A folded steel lining in the end of a vehicle has an upright cheek and a level sill that don't touch: the cheek's lower edge ends 9 mm above the sill's top face, and the sill stops 3 mm short of the cheek's inner face. This part ties the two together in the lower corner. Both are 3 mm sheet. Measured forward from the lining's back wall, the cheek runs to 70 mm and the sill to 80 mm, and the bends at the back have a 3 mm inside radius. Someone may lean on the sill's corner with 300 N. It is in full view and is coated with the lining. 240 a year.

The tie has to lie on the sill and against the cheek at once, and bridge 9 mm between them. A stub of rectangular tube has both faces ready made, so I saw it from 30 x 20 x 2 mm S235 tube and weld it in. Nothing needs folding or drilling.

Standing 20 mm high, it overlaps the cheek by 11 mm, enough for a weld. Lying 30 mm wide, it covers 27 mm of the sill and rests on 24 mm, as its edge is rounded by 3 mm.

The length is 50 mm. Set 7 mm from the back wall, it clears the bends there and ends 13 mm short of the cheek's front edge. With 300 N on the corner, 48 mm ahead of the tube's middle, a tube wall 50 mm long and 2 mm thick sees about 20 MPa, so strength doesn't decide the wall. That counts on welds from outside, along the sill's end and the cheek's lower edge, which lead the load almost straight up the wall against the cheek. A weld along the tube's inner edge alone won't do: it would bend the 2 mm walls across their thickness. The tube's rounded long edges suit a place where hands reach in. Plain sawn ends wouldn't: they are sharp, and the front one faces the hand. So the edges of both ends are broken by 0.5 mm, inside and out, before the tube is welded in.

The part in FreeCAD (millimetres):

```python
"""Recess rib. A stub of tube in each lower corner of a recess; it ties the sill to the cheek.

The origin is the tube's middle, 32 mm ahead of the back wall and 10 mm above the sill's top face. Y runs along the tube and Z is up.
"""

import FreeCAD as App
import Part
from FreeCAD import Vector

skin_t = 2
rib_w, rib_h, rib_l = 30, 20, 50
end_break = 0.5  # chamfer on the sawn ends, inside and out


def oblong(u0, u1, v0, v1, radius, depth):
    box = Part.makeBox(u1 - u0, 2 * depth, v1 - v0, Vector(u0, -depth, v0))
    return box.makeFillet(radius, [e for e in box.Edges if abs(e.CenterOfMass.y) < 0.01])


tube = oblong(-rib_w / 2, rib_w / 2, -rib_h / 2, rib_h / 2, 3, rib_l / 2)
tube = tube.cut(oblong(skin_t - rib_w / 2, rib_w / 2 - skin_t, skin_t - rib_h / 2, rib_h / 2 - skin_t, 1, rib_l))

# hands reach in here
ends = [e for e in tube.Edges if abs(e.CenterOfMass.y) > rib_l / 2 - 0.01]
result = tube.makeChamfer(end_break, ends)
Part.show(result)
```
